The lower arm of our robot turns between two shoulder cheeks. A reducer carries it on one side; this part closes the other and carries the support bearing. Measure outward from the arm's mid-plane, and across from the shoulder axis (x forward, z toward the elbow).

- Arm: joint face at 58, skin at 66. The recess ends on an 89 radius about x −12, z 101, and runs out at the shoulder end. Bore 122 on the axis, the only opening. Eight M5 threads on a 136 circle, first at 22.5°. Pins 6 mm at x 70 (diamond, 8 mm collar) and x −68.
- Bearing 105 × 130 × 13, from 70 to 83, its inner ring bonded here. The cheek's face is at 69.
- Cable guide: tube 96.6, flange 111.6 seated at 61 from inside, three M3 screws on a 104.5 circle, the first at x 0, z −52.25.

Worst radial load is 2.5 kN. Coolant may splash. 300 a year.

The outside must continue the arm's curved skin while the inside carries precise seats. A sand casting in A356 gives the first cheaply at 300 a year, and milling gives the second.

The plate is 8 mm thick and flush with the arm. A hollow stub stands on it, with a 104.9 mm journal; the 0.1 mm of play lets the bearing line itself up before the compound sets. A 97 mm bore takes the guide and leaves a 3.95 mm wall. Its area is about 1250 mm², so 2.5 kN gives 2 N/mm² of mean shear.

The 121.8 mm spigot enters the arm loosely, because the two pins do the locating. An O-ring groove surrounds the opening, inside the screw circle.

Screw heads are sunk to 3.5 mm above the joint face. They then end 66.5 mm out and clear the cheek by 2.5 mm.

The model, in CadQuery:

```python
"""Arm side plate. The origin is on the shoulder axis, in the arm's mid-plane. Outward is -Y, so the joint face at 58 is y = -58."""

import math
import cadquery as cq

ARM_LENGTH = 550  # from the shoulder axis (J2) to the elbow axis (J3)
DRAFT = math.tan(math.radians(1.1))  # the skin tapers outward from y = 0, as the arm's does
MILLED_FIT = 0.2  # the play of a large seat or spigot that is milled round
BOND = 0.1  # the play of a bonded bearing ring, which lines itself up before the compound sets
DRILL_POINT = math.tan(math.radians(20))
O_RING_CORD, O_RING_GROOVE = 1.5, (2, 1.15)


def ring(d, count, first=0):
    return [(d / 2 * math.cos(a), d / 2 * math.sin(a)) for a in (math.radians(first + 360 * k / count) for k in range(count))]


def way(angle):
    return cq.Vector(math.cos(angle), math.sin(angle))


def oblong(u0, u1, v0, v1, r):
    return [(u0 + r, v0 + r, r), (u1 - r, v0 + r, r), (u1 - r, v1 - r, r), (u0 + r, v1 - r, r)]


def pieces_of(outline):
    """The arcs and lines of an outline: centre, radius, first and last direction of the normal. A line has its two ends and no radius."""
    links = []
    for a, b in zip(outline, [*outline[1:], outline[0]]):
        p, q, bow = cq.Vector(*a[:2]), cq.Vector(*b[:2]), a[3] if len(a) > 3 else 0
        gap, heading = (q - p).Length, math.atan2((q - p).y, (q - p).x)
        if bow:
            ra, rb = abs(bow - a[2]), abs(bow - b[2])
            centre = p + way(heading + math.copysign(math.acos((ra * ra + gap * gap - rb * rb) / (2 * ra * gap)), bow)) * ra
            normals = ((p - centre) * (bow - a[2]), (q - centre) * (bow - b[2]))
            links.append((centre, bow, *(math.atan2(n.y, n.x) for n in normals)))
        else:
            normal = heading - math.acos((a[2] - b[2]) / gap)
            links.append(((p + way(normal) * a[2], q + way(normal) * b[2]), 0, normal, normal))
    parts = []
    for corner, before, after in zip(outline, [links[-1], *links], links):
        parts += [(cq.Vector(*corner[:2]), corner[2], before[3], after[2]), after]
    return [(c, r, a, a + ((b - a) % math.tau if r > 0 else -((a - b) % math.tau) if r else 0)) for c, r, a, b in parts]


def inset(outline, by):
    return [(u, v, *(r - by for r in radii)) for u, v, *radii in outline]


def wire(outline, level=0):
    up = cq.Vector(0, 0, level)
    edges = []
    for c, r, a, b in pieces_of(outline):
        if r:
            edges.append(cq.Edge.makeThreePointArc(*(c + way(t) * r + up for t in (a, (a + b) / 2, b))))
        else:
            edges.append(cq.Edge.makeLine(c[0] + up, c[1] + up))
    return cq.Wire.assembleEdges(edges)


def even(rows, count):
    """Rows at even steps, on curves that pass through the given ones and never overshoot them."""
    steps = [b[0] - a[0] for a, b in zip(rows, rows[1:])]
    rates = [[(v - u) / h for u, v in zip(a, b)] for a, b, h in zip(rows, rows[1:], steps)]
    slopes = [rates[0], *([2 * p * q / (p + q) if p * q > 0 else 0 for p, q in zip(a, b)] for a, b in zip(rates, rates[1:])), rates[-1]]
    for i in range(count):
        s = rows[0][0] + i * sum(steps) / (count - 1)
        k = min(sum(r[0] <= s for r in rows), len(steps)) - 1
        t, h = (s - rows[k][0]) / steps[k], steps[k]
        yield [(1 + 2 * t) * (1 - t) ** 2 * a + t * (1 - t) ** 2 * h * p + t * t * (3 - 2 * t) * b + t * t * (t - 1) * h * q for a, b, p, q in zip(rows[k], rows[k + 1], slopes[k], slopes[k + 1])]


CHEEK_IN = 69
J2_STUB_FROM, J2_STUB_TO = -CHEEK_IN - 1, -CHEEK_IN - 1 - 13  # the support bearing
J2_STUB_D = 105 - BOND
J3_AT = (0, ARM_LENGTH)
ARM_HALF = 66
FORK_OUT = 100
ARM_OUTLINE = [(0, 0, 78), (475, 345, -450), (*J3_AT, 67, 1350)]
ARM_ROWS = [(-90, -100, 100, 66, 9), (0, -82, 81, 66, 9), (90, -91.5, 62.5, 66, 9), (180, -100, 43.5, 66, 9), (250, -103.5, 33, 70, 8), (300, -103.5, 27, 77, 5), (346, -104, 28, 88, 3)]  # z, back, front, half width, edge radius
SEAM_AT, SEAM_R, SIDE_PLATE_IN = (-12, 101), 88, 58
SIDE_SPIGOT_D, SIDE_PLATE_SCREWS, SIDE_PLATE_DOWELS, SIDE_O_RING = 122, ring(136, 8, 22.5), [(70, 0), (-68, 0)], 124  # behind the cheek


def arm_trunk():
    sections = []
    for z, back, front, half, r in even(ARM_ROWS, 12):
        corners = oblong(back, front, -half, half, r)
        bowed = [corner + (700,) * (k % 2) for k, corner in enumerate(corners)]  # for draft
        sections.append(wire(bowed, z))
    return cq.Workplane(obj=cq.Solid.makeLoft(sections))


J2_STUB_BORE, SIDE_SPIGOT_TO = 97, -55
GUIDE_SEAT_D, GUIDE_SEAT, GUIDE_SCREWS = 112, 61, ring(104.5, 3, -90)  # for the harness guide


def arm_side_plate_skin():
    face, depth = -SIDE_PLATE_IN + 5.5, 22.5
    drafted = cq.Solid.makeLoft([wire(ARM_OUTLINE), wire(inset(ARM_OUTLINE, FORK_OUT * DRAFT), FORK_OUT)], True)
    seam = (
        cq.Workplane(cq.Plane((SEAM_AT[0], face, SEAM_AT[1]), (0, 0, -1), (0, -1, 0)))
        .circle(SEAM_R + 0.2)
        .extrude(depth, taper=math.degrees(math.atan(0.5 / depth)))
        .union(cq.Workplane().box(220, depth, SEAM_AT[1] + 100, centered=False).translate((-110, face - depth, -100)))
    )
    return cq.Workplane(obj=drafted).rotate((0, 0, 0), (1, 0, 0), 90).intersect(arm_trunk()).intersect(seam)


def level(y):
    """A workplane that looks outward, with x and z as its axes."""
    return cq.Workplane("XZ", origin=(0, y, 0))


# spigot, cast boss, bearing shoulder and bearing journal
spigot_r = (SIDE_SPIGOT_D - MILLED_FIT) / 2
shoulder = -ARM_HALF - 0.2
hub = (
    cq.Workplane("XY")
    .polyline([
        (0, SIDE_SPIGOT_TO),
        (spigot_r, SIDE_SPIGOT_TO),
        (spigot_r, -60),
        (58.5, -60),
        (58.5 - (-60 - shoulder) / 25.5, shoulder),
        (56, shoulder),
        (56, J2_STUB_FROM),
        (J2_STUB_D / 2, J2_STUB_FROM),
        (J2_STUB_D / 2, J2_STUB_TO),
        (0, J2_STUB_TO),
    ])
    .close()
    .revolve(360, (0, 0, 0), (0, 1, 0))
)

side = (
    arm_side_plate_skin()
    .cut(level(-SIDE_PLATE_IN).rect(500, 500).extrude(-10))  # joint face
    .union(hub)
)

# seat of the harness guide, cable bore
side = (
    side.copyWorkplane(level(SIDE_SPIGOT_TO))
    .circle(GUIDE_SEAT_D / 2)
    .cutBlind(GUIDE_SEAT + SIDE_SPIGOT_TO)
    .copyWorkplane(level(SIDE_SPIGOT_TO))
    .circle(J2_STUB_BORE / 2)
    .cutBlind(30)
)

# O-ring groove, recess for the collar of the diamond pin, dowels
groove_d = SIDE_O_RING + O_RING_CORD
side = (
    side.copyWorkplane(level(-SIDE_PLATE_IN))
    .circle((groove_d + O_RING_GROOVE[0]) / 2)
    .circle((groove_d - O_RING_GROOVE[0]) / 2)
    .cutBlind(O_RING_GROOVE[1])
    .copyWorkplane(level(-SIDE_PLATE_IN))
    .pushPoints(SIDE_PLATE_DOWELS[:1])
    .circle(8.5 / 2)
    .cutBlind(1.2)
    .copyWorkplane(level(-SIDE_PLATE_IN))
    .pushPoints(SIDE_PLATE_DOWELS)
    .circle(6 / 2)
    .cutBlind(10)
)

# screws, with their heads on the outside
side = (
    side.copyWorkplane(level(-ARM_HALF - 1))
    .pushPoints(SIDE_PLATE_SCREWS)
    .cboreHole(5.5, 9.5, ARM_HALF + 1 - 61.5)
)

# M3 for the harness guide; the core hole goes two pitches further
core = 1.5 - 0.5 / 2
tap = (
    cq.Workplane("XY")
    .polyline([
        (0, -GUIDE_SEAT),
        (1.5, -GUIDE_SEAT),
        (1.5, -GUIDE_SEAT - 6),
        (core, -GUIDE_SEAT - 6),
        (core, -GUIDE_SEAT - 7),
        (0, -GUIDE_SEAT - 7 - core * DRILL_POINT),
    ])
    .close()
    .revolve(360, (0, 0, 0), (0, 1, 0))
)
for x, z in GUIDE_SCREWS:
    side = side.cut(tap.translate((x, 0, z)))

result = side
```
